- Keeps two ball bearings in their block, and is the face that a rubber end stop strikes.
- Datum: the lower face of the bearings' outer ring, on the axis.
- Bearings: 28 mm outside; the inner ring is 17.1 mm across, and the outer ring stands 0.3 mm out of the block.
- Block: four M4 threads on a 38 mm circle, 10 mm deep.
- A 16 mm ball screw passes through the middle and turns.
- Barrel around it: 50 mm bore.
- Rubber stop from below: 48 mm outside, 22 mm bore. It needs a flat landing over its whole face.
- The stop presses with 1,030 N when the machine is parked, and with 4,300 N if the motor drives into it at peak torque.
- Greased and enclosed. 1,200 a year.

The part is a flat ring, turned from free-cutting steel and then drilled.

The rubber sets the width. At 49.4 mm outside and 21 mm bore the ring backs all of the stop, and it still clears the barrel by 0.3 mm all round and the screw by 2.5 mm. It touches only the bearing's outer ring, because that stands out of the block.

The four M4 screws are countersunk into the lower face, so no head cuts the rubber.

The stop's force acts about 6 mm outside the bearing's support. At 4,300 N the ring's section sees 4,300 × 6 / 2π = 4.1 N·m. With the full 9 mm countersink taken out, 5.2 mm of width remains at 5 mm thickness: about 190 MPa, which steel stands in a rare fault. Parked, it is 45 MPa.

The screws bend the ring the same way, because the 0.3 mm gap leaves it unsupported under them, also about 6 mm outside the bearing's support. At a usual 2.5 N·m the four pull with about 12.5 kN: 12,500 × 6 / 2π = 11.9 N·m, or 550 MPa, which would bend the ring for good. So they must be tightened only 0.5 N·m beyond the torque at which they run in, and a locking patch keeps them from turning. That gives 2.5 kN and 110 MPa. With the stop's share it makes 155 MPa parked and at most 300 MPa in the fault, just under the 305 MPa or so at which cold-drawn free-cutting bar of this size yields.

CAD program (build123d, mm):

```python
"""Bearing retainer. z = 0 is the lower face, which the rubber stop strikes; the upper face, z = 5, lies on the bearings' outer ring."""

import math
from build123d import *

CLEAR = {3: 3.4, 4: 4.5, 5: 5.5, 6: 6.6, 8: 9}
RETAINER_D, RETAINER_BORE, RETAINER_T, RETAINER_PCD = 49.4, 21, 5, 38  # it backs the whole rubber stop


def circle_of(d, count=4, start=45):
    return [(d / 2 * math.cos(a), d / 2 * math.sin(a)) for a in (math.radians(start + 360 * k / count) for k in range(count))]


def ring(outside, bore, height):
    with BuildPart() as part:
        with BuildSketch():
            Circle(outside / 2)
            Circle(bore / 2, mode=Mode.SUBTRACT)
        extrude(amount=height)
    return part.part


RETAINER_SCREWS = circle_of(RETAINER_PCD, start=0)

with BuildPart() as part:
    add(ring(RETAINER_D, RETAINER_BORE, RETAINER_T))
    with Locations(RETAINER_SCREWS), Locations(Rot(180, 0, 0)):
        CounterSinkHole(CLEAR[4] / 2, 4.5, RETAINER_T, 90)

result = part.part
```
